- The lower skin over the rear equipment room of an underwater vehicle, flush with a hull 1,000 mm across.
- Stations run aft from the room's front joint; angles count from the keel.
- Frames: centred at 9.5 and 680.5 mm, 990.5 mm across with flats 484 mm from the centre. M5 threads at ±25° and ±72°.
- Next skins: edges at -1.5 and 691.5 mm, and at ±102.35°.
- Two round sensors look down through the keel: 166 mm across at 225 mm, and 136 mm across at 447 mm. Their faces end 482 mm below the hull's axis.
- Lashing recesses, 76 mm long and 130 mm high, lie behind the skin at 580 mm and ±90°. Straps must reach them.
- Four zinc anodes, 40 mm across with short M4 studs, are to guard this area.
- Six a year; fitted from below.

One rolled sheet of 4.76 mm 5052 takes the sensor holes, the lashing openings and the anodes. It wraps 204° and opens to 484.4 mm from the centre, just enough to rise past the frames' flats at 484. Eight countersunk M5 screws hold it flush.

The sensor holes are 170 and 140 mm across, 2 mm wider all round than the sensors. They are routed after rolling, because a sheet with such large holes would bend more sharply beside them. The sensors stop 13 mm above the skin's inner face, so the same holes flood and drain the room, and no vents are cut.

The lashing openings match their recesses at 76 × 130 mm, with 10 mm corners.

The anodes screw into M4 threads in the skin itself, at ±45° and 33 mm before and behind the lashing station. Kept free of paint, these threads give them metal contact.

The part in CadQuery (millimetres):

```python
"""Aft belly. y runs aft from the room's front joint; the stations listed below count from the vehicle's nose, 6,970 mm ahead of it."""

import math
import cadquery as cq

HULL_R = 500
SKIN = 4.76
INNER = HULL_R - SKIN
SEAM = 3
BATTERY_BACK, TAIL_JOINT = 6970, 7660
LONG_SEAM = 102
BELLY_SCREWS = (25, 72)
POCKET, POCKET_L, POCKET_H = 7550, 76, 130
ANODE_ANGLE = 45
ANODE_PITCH = 66
KEEL_PORTS = {"Doppler log": (7195, 166), "Acoustic modem": (7417, 136)}  # station, diameter
PLATE = 19.05
RINGS = (BATTERY_BACK + PLATE, TAIL_JOINT)  # after faces
SUNK_HEAD = 2.24


def sin(angle):
    return math.sin(math.radians(angle))


def cos(angle):
    return math.cos(math.radians(angle))


def at(r, angle):
    """A point of the hull's section."""
    return (-r * sin(angle), -r * cos(angle))


def way(angle):
    """Outward from the hull's axis."""
    return cq.Vector(-sin(angle), 0, -cos(angle))


def on_hull(angle):
    """A workplane that touches the hull, with its x axis running aft."""
    return cq.Workplane(cq.Plane(way(angle) * HULL_R, (0, 1, 0), way(angle)))


def pairs(values):
    return [side * v for v in values for side in (1, -1)]


def opening(front, back, start, end, corner):
    """A window with sides square to the skin."""
    return (
        cq.Workplane("XZ", origin=(0, front, 0))
        .polyline([at(400, end), at(600, end), at(600, start), at(400, start)])
        .close()
        .extrude(front - back)
        .edges()
        .filter(lambda e: abs(e.Length() - 200) < 1e-3)
        .fillet(corner)
    )


def span(width):
    """Half the angle of an opening that clears this width."""
    return math.degrees(math.asin((width / 2 + 2) / INNER))


skin = (
    cq.Workplane("XZ", origin=(0, SEAM / 2, 0))
    .moveTo(*at(HULL_R, -LONG_SEAM))
    .threePointArc(at(HULL_R, 0), at(HULL_R, LONG_SEAM))
    .lineTo(*at(INNER, LONG_SEAM))
    .threePointArc(at(INNER, 0), at(INNER, -LONG_SEAM))
    .close()
    .extrude(-(TAIL_JOINT - BATTERY_BACK - SEAM))
)

# countersunk M5 screws into the frames
screws = [(y - PLATE / 2 - BATTERY_BACK, 0) for y in RINGS]
for a in pairs(BELLY_SCREWS):
    skin = skin.copyWorkplane(on_hull(a)).pushPoints(screws).cskHole(5.5, SUNK_HEAD * 5, 90, depth=SKIN + 1)

# side pockets
pocket_y = POCKET - BATTERY_BACK
half = span(POCKET_H - 4)
for a in pairs([90]):
    skin = skin.cut(opening(pocket_y - POCKET_L / 2, pocket_y + POCKET_L / 2, a - half, a + half, 10))

# M4 threads for the anodes
anodes = [(pocket_y + step, 0) for step in pairs([ANODE_PITCH / 2])]
for a in pairs([ANODE_ANGLE]):
    skin = skin.copyWorkplane(on_hull(a)).pushPoints(anodes).hole(4, SKIN + 1)

# keel ports
for y, d in KEEL_PORTS.values():
    skin = skin.copyWorkplane(on_hull(0)).pushPoints([(y - BATTERY_BACK, 0)]).hole(d + 4, 20)

result = skin
```
